One gear in our carriage's drive has to slide out of mesh so the operator can push the machine by hand. This is that gear.

It drives a 36-tooth, module 1 gear, 8 mm wide, at 30 mm centres. Datum is the middle of that gear's width. The shaft is 11.97 mm, with a fixed key 4 mm wide and 10 mm long, standing 7.5 mm from the axis, from 7 mm on the fork's side of the datum to 3 mm beyond it. A fork with two tines, 13 mm apart and 22 mm over the outside, pushes the gear 10 mm away from itself. In mesh its contact is 18 mm from the datum. A spring, 14.5 mm outside, pushes back from the other end.

It carries 0.4 N m in grease; 600 a year.

The ratio follows from the centres: 30 mm with a 36 mm pitch circle leaves 24 teeth of module 1. They are 8 mm wide like the mating gear's, so a 10 mm shift clears them by 2 mm.

The length is set by the key. The key is 10 mm long and the gear moves 10 mm, so anything under 20 mm would leave part of the key bare at one end of travel. With a 14 mm hub the piece is 22 mm long and covers the key throughout. The same hub puts its end face 18 mm from the datum, where the fork pushes.

The hub is 21 mm across: wide enough to meet both tines, and just below the tooth roots at 21.5 mm, so the hob runs out freely.

It is turned from C45, hobbed and broached. The bore is 12.02 mm and the keyway 4.1 mm wide, both loose enough to slide.

CAD program (CadQuery, mm):

```python
"""Sliding pinion."""

import math
import cadquery as cq

SIDES = (-1, 1)

PRESSURE_ANGLE = 20
MODULE = 1
TEETH = 24
WIDTH = 8
BACKLASH = 0.08
EDGE = 0.4  # lead-in chamfer at ends and shoulders
KEY_W = 4
KEY_TOP = 7.8
PINION_HUB_L = 14
HUB_D = 21
KEYED_BORE = 12.02
GUIDE_PLAY = 0.1

PITCH_D = MODULE * TEETH
TIP_D = PITCH_D + 2 * MODULE
START, END = -WIDTH / 2 - PINION_HUB_L, WIDTH / 2

pitch_r, tip_r, root_r = PITCH_D / 2, TIP_D / 2 + 0.05, PITCH_D / 2 - 1.25 * MODULE
base_r = pitch_r * math.cos(math.radians(PRESSURE_ANGLE))


def involute(r):
    angle = math.acos(min(base_r / r, 1))
    return math.tan(angle) - angle


def flank(tooth, side, r):
    half = (math.pi * MODULE / 2 - BACKLASH) / PITCH_D + involute(pitch_r) - involute(r)
    angle = math.tau * tooth / TEETH + side * half
    return r * math.cos(angle), r * math.sin(angle)


def gear_outline(plane):
    """Involute teeth, the first on +x."""
    outline = plane.moveTo(*flank(0, -1, root_r))
    for k in range(TEETH):
        if k:
            outline = outline.lineTo(*flank(k, -1, root_r))
        (foot0, pitch0, tip0), (foot1, pitch1, tip1) = (
            [flank(k, side, r) for r in (base_r, pitch_r, tip_r)] for side in SIDES
        )
        outline = (
            outline.lineTo(*foot0)
            .threePointArc(pitch0, tip0)
            .lineTo(*tip1)
            .threePointArc(pitch1, foot1)
            .lineTo(*flank(k, 1, root_r))
        )
    return outline.close()


hub_r, blank_r, bore_r = HUB_D / 2, TIP_D / 2, KEYED_BORE / 2
blank = (
    cq.Workplane("XZ")
    .polyline([
        (hub_r - EDGE, START),
        (hub_r, START + EDGE),
        (hub_r, -WIDTH / 2),
        (blank_r - EDGE, -WIDTH / 2),
        (blank_r, -WIDTH / 2 + EDGE),
        (blank_r, END - EDGE),
        (blank_r - EDGE, END),
        (bore_r + EDGE, END),
        (bore_r, END - EDGE),
        (bore_r, START + EDGE),
        (bore_r + EDGE, START),
    ])
    .close()
    .revolve(360, (0, 0, 0), (0, 1, 0))
)

# the space around the teeth
gaps = gear_outline(cq.Workplane("XY", origin=(0, 0, -WIDTH / 2)).circle(TIP_D)).extrude(WIDTH)

keyway = (
    cq.Workplane("XY", origin=(0, 0, START))
    .box(KEY_TOP, KEY_W + GUIDE_PLAY, END - START, centered=(False, True, False))
)

result = blank.cut(gaps).cut(keyway)
```
